Please design the removable back of a small robot's torso. It carries the power board and comes off for every battery change.

Heights are from the top of the pelvis, x from the centreline. The torso's side wings slope forward at 55 degrees from the back plane, on a line from x ±41.5, 44 mm behind the torso's centre; their sheet starts 3 mm along it. Each has M3 nuts 9 mm along the slope, at heights 9 and 30. An arm lead leaves each wing at height 46, 11.5 along, in a grommet 12 across. The deck's underside is at 61.8. The side walls' feet end 22 mm behind the centre.

The board fixes on a 60 x 40 pattern centred at 31.5, on 6 mm posts, counted from the back's outer face, so 4.5 mm stays free between sheet and board. It gets warm. Its aerial is at height 55. Joints within 7 mm of the centreline, at heights 19.5 to 43.5, stay live with the robot off. A foam pad of 22 x 32 x 5 mm, glued inside the back and centred on the board, covers them. There are no bare pads round x ±27, height 40. Leg leads are plugged from below, behind the pelvis, into sockets at x ±14 that face down from the board's lower edge.

This piece is a door, a board mount and a vent at once. One folded sheet of 1.5 mm aluminium 5052-H32 does all three, laser-cut with its windows in the same pass.

The sides fold 55 degrees and lap over the wings, so four screws from outside free it. The screwed ears stop at about height 35, which leaves the arm grommets clear; above that the sheet ends where the bend would start. A 2.5 mm lip would still clear the grommets, but it is too short to fold: in the flat its edge would lie 3.5 mm from the bend's middle, and even an 8 mm V-die needs over 4. Without it, a slit 1.6 mm wide stays open along each wing.

Aluminium would screen the aerial, so a 22 x 8 mm window sits in front of it. Three upright slots of 13 x 3 mm on each side let warm air out where the board has no bare pads. Between the two groups lie 39 mm of plain sheet, so nothing can be poked through a slot straight into the live joints. The aerial's window above them, the cable way below and the slits along the wings do open into the gap behind the sheet. There the foam pad, 5 mm thick in a 4.5 mm gap, covers the joints; the back must not be fitted without it.

At the bottom, two flanges close the floor to within 0.3 mm of the side walls' feet. They leave 48 mm open between them, 10 mm past the middle of each leg socket, so the leg plugs can be reached with the back on. Beside each wing a three-cornered gap, up to 11 mm wide, stays open.

The back's top edge lies at height 61.5, 0.3 mm below the deck, so that the back comes away freely. At the full 61.8 the two would touch.

The model, in CadQuery:

```python
"""Back cover. The back with its vents, cable way and a window for the aerial.
Its outside faces -y; its lower edge lies at z = 0, 0.3 above the top of the pelvis. Heights among the constants count from the ground, with the top of the pelvis at 264."""

import math
import cadquery as cq

HEIGHT = 378.35
HEAD_RISE = 52.53  # top of the chest to top of the head
T = 1.5
R = 1.5  # inside its bends
SETBACK = T + R  # outer face to the start of a square bend
SEAM = 0.3  # between edges that meet
M3_HOLE = 3.4
CLINCH_HOLE = 4.2
CHEST_TOP = HEIGHT - HEAD_RISE
CHEST_H = 61.5
CHEST_X = 41.5
CHEST_BOTTOM = CHEST_TOP - CHEST_H
CHEST_Y, CHEST_BEVEL, SIDE_Y = 44, 55, 22  # half depths, and the angle of the bevel between them
TAB_LAND = 5
COVER_SCREWS_Z = (273, 294)
VENTS, VENT, VENT_PITCH, VENT_AT = 3, (13, 3), 6, (27, 304)  # a group on each side, where the board behind has no bare pad
AERIAL_WINDOW, AERIAL_Z = (22, 8, 2), 319
WING_SCREW = 9
BOARD_Z = 295.5
BOARD_POSTS = (60, 40)
BACK_GATE = 24  # half width of the cable way
SIDES = (1, -1)


def sin(degrees):
    return math.sin(math.radians(degrees))


def cos(degrees):
    return math.cos(math.radians(degrees))


def tan(degrees):
    return math.tan(math.radians(degrees))


def corners(u, v):
    return [(u, v), (-u, v), (u, -v), (-u, -v)]


def fold(plane, width, length, angle=90):
    """A bend and the plain flange after it, from the sheet's edge at the plane's origin.
    The plane's x points away from the sheet, its y to the inside, and its normal along the bend."""

    def at(radius, turn, v=0):
        return (radius * sin(turn) + v * cos(turn), SETBACK - radius * cos(turn) + v * sin(turn))

    return (
        cq.Workplane(plane)
        .moveTo(0, 0)
        .threePointArc(at(SETBACK, angle / 2), at(SETBACK, angle))
        .lineTo(*at(SETBACK, angle, length))
        .lineTo(*at(R, angle, length))
        .lineTo(*at(R, angle))
        .threePointArc(at(R, angle / 2), (0, T))
        .close()
        .extrude(width)
    )


knuckle, lap = SETBACK * tan(CHEST_BEVEL / 2), T
flat, screw = CHEST_X + lap / sin(CHEST_BEVEL) - knuckle, WING_SCREW - lap / tan(CHEST_BEVEL) - knuckle
low, gate, floor = SETBACK + 0.5, BACK_GATE, CHEST_Y - SETBACK - SIDE_Y - SEAM
ear_top = COVER_SCREWS_Z[-1] + TAB_LAND - CHEST_BOTTOM  # below the arm grommets; a lip beside them would be too short to fold
top = CHEST_H - SEAM  # its top edge stays clear of the deck

posts = [(x, z + BOARD_Z - CHEST_BOTTOM) for x, z in corners(BOARD_POSTS[0] / 2, BOARD_POSTS[1] / 2)]
vents = [
    (s * VENT_AT[0] + (i - (VENTS - 1) / 2) * VENT_PITCH, VENT_AT[1] - CHEST_BOTTOM)
    for s in SIDES
    for i in range(VENTS)
]
window = (
    cq.Workplane("XZ", origin=(0, -CHEST_Y, AERIAL_Z - CHEST_BOTTOM))
    .rect(*AERIAL_WINDOW[:2])
    .extrude(-T)
    .edges("|Y")
    .fillet(AERIAL_WINDOW[2])
)

cover = (
    cq.Workplane("XZ", origin=(0, -CHEST_Y, 0))
    .pushPoints([(0, (top + SETBACK) / 2)])
    .rect(2 * flat, top - SETBACK)
    .extrude(-T)
    .pushPoints(posts)
    .hole(CLINCH_HOLE)
    .pushPoints(vents)
    .slot2D(*VENT, 90)
    .cutBlind(-T)
    .cut(window)
)

ear_face = cq.Plane(
    origin=(flat + SETBACK * sin(CHEST_BEVEL), SETBACK - CHEST_Y - SETBACK * cos(CHEST_BEVEL), 0),
    xDir=(cos(CHEST_BEVEL), sin(CHEST_BEVEL), 0),
    normal=(sin(CHEST_BEVEL), -cos(CHEST_BEVEL), 0),
)
ear = (
    fold(cq.Plane((flat, -CHEST_Y, low), (1, 0, 0), (0, 0, 1)), ear_top - low, screw + TAB_LAND, CHEST_BEVEL)
    .faces(">X")
    .edges("not |Z")
    .fillet(2)
    .copyWorkplane(cq.Workplane(ear_face))
    .pushPoints([(screw, z - CHEST_BOTTOM) for z in COVER_SCREWS_Z])
    .hole(M3_HOLE)
)

width = flat - 1 - gate
lip = (
    fold(cq.Plane((gate, -CHEST_Y, SETBACK), (0, 0, -1), (1, 0, 0)), width, floor)
    .faces(">Y")
    .edges("|Z")
    .fillet(2)
)

for part in (ear, lip):
    cover = cover.union(part).union(part.mirror("YZ"))

result = cover
```
